- Carries a stacker's motor controls and leads their heat into a 10 mm steel bulkhead. The controls are to be wired on it at the bench and fitted as one unit.
- Bulkhead: flat and upright, with four M6 threads at the corners of a 150 x 350 mm rectangle. Free area: 180 x 400 mm.
- Units, length x width, each held by two M4 x 8 screws through 3 mm feet beyond its ends:
  - traction controller 150 x 140, screws 164 apart
  - steering driver 90 x 70, screws 104 apart
  - contactor 60 x 50, screws 74 apart
  - fuse block 50 x 70, screws 64 apart
- Heat: about 80 W, mostly from the traction controller.
- Dry, under a hood. 150 a year.

The plate has to spread heat from one hot unit over a larger area of steel. Aluminium 5052 conducts more than twice as well as mild steel and needs no coating indoors. At 170 x 370 mm it fits the free area and touches 0.063 m² of bulkhead, so 80 W make only 1.3 kW/m² on average.

The thickness comes from the screws. An M4 x 8 screw through a 3 mm foot reaches 5 mm into the plate. At 6 mm thick, the plate gives it full thread and the tip does not touch the bulkhead.

The traction controller takes the lower half by itself. The driver and contactor stand side by side above it, with the fuse block at the top. Eight M4 threads hold the units, and four 6.6 mm holes hold the plate. The outline and all holes are laser cut in one setting, the threads are tapped, and the plate stays flat.

CAD program (CadQuery, mm):

```python
"""Heat sink plate, drawn lying flat: y points up the bulkhead, the units stand on z = 0, and the back at z = -6 lies on the steel."""

import cadquery as cq

SIDES = (-1, 1)
CLEAR = {3: 3.4, 4: 4.5, 5: 5.5, 6: 6.6, 8: 9, 10: 11, 12: 13.5, 16: 17.5}
SINK_W = 170
SINK_H = 370
SINK_T = 6
SINK_HOLES = (150, 350)
BAY_UNITS = {"Traction controller": ((0, -85), (150, 140, 70)), "Steering driver": ((-42, 60), (90, 70, 45)),
             "Main contactor": ((42, 50), (60, 50, 60)), "Fuse block": ((30, 138), (50, 70, 40))}


def grid(size, at=(0, 0)):
    return [(at[0] + i * size[0] / 2, at[1] + j * size[1] / 2) for i in SIDES for j in SIDES]


def feet(size):
    """The two fixing holes of a boxed unit."""
    return [(side * (size[0] / 2 + 7), 0) for side in SIDES]


plate = (
    cq.Workplane("XY")
    .rect(SINK_W, SINK_H)
    .extrude(-SINK_T)
    .edges("|Z")
    .fillet(6)
    .faces(">Z")
    .workplane(origin=(0, 0, 0))
    .pushPoints(grid(SINK_HOLES))
    .hole(CLEAR[6])
    .pushPoints([(u, v + along) for (u, v), size in BAY_UNITS.values() for along, _ in feet(size)])
    .hole(4)
)

result = plate
```
